- Slips over a fixed 20 mm pillar on a press bed. It seats a return spring, and it also stops a sliding die half before that reaches the spring.
- Spring: 28 mm outside, 3.2 mm wire, round the pillar. Its upper seat is 225 mm above the bed, and its length at rest must be 200 to 210 mm. It pushes down with up to 340 N.
- Die half: a flat vertical face that starts 13 mm above the bed. It must stop 16 mm from the pillar's axis, under a push of up to 1.6 kN.
- Must go on from above after the pillar is fixed.
- Oiled steel surroundings, indoors; 40 a year.

Two jobs meet in one ring. The die half must stop 16 mm from the axis, so the outside is 32 mm. That stands 2 mm proud of the spring, which the slide therefore never touches.

Height follows from both neighbours. At 20 mm the spring rests at 205 mm, the middle of its range, and the ring, less its chamfer, overlaps the slide's face by 6.5 mm. At 15 mm the spring would still be in range, but only 1.5 mm of face would take the 1.6 kN.

The bore is 20.1 mm, so the ring drops over the pillar by hand. The spring holds it down, and it needs no fixing. A 0.5 mm chamfer at the foot of the bore helps it on. The ring is turned and bored from C45 bar in two chuckings and oiled.

The part in FreeCAD (millimetres):

```python
"""Pillar collar."""

import FreeCAD as App
import Part
from FreeCAD import Vector

LEAD_IN = 0.5
PILLAR_D = 20
PILLAR_COLLAR = (32, 20)


def turned(points):
    """A half section (radius, z) revolved about z."""
    corners = [Vector(x, 0, z) for x, z in points]
    face = Part.Face(Part.makePolygon(corners + corners[:1]))
    return face.revolve(Vector(0, 0, 0), Vector(0, 0, 1), 360)


def make_pillar_collar():
    """It seats the ram spring, and ends the lower slide's travel before the slide reaches the spring."""
    bore, r, height, c = PILLAR_D / 2 + 0.05, PILLAR_COLLAR[0] / 2, PILLAR_COLLAR[1], LEAD_IN
    return turned([(bore + c, 0), (r - c, 0), (r, c), (r, height - c), (r - c, height), (bore, height), (bore, c)])


result = make_pillar_collar()
Part.show(result)
```
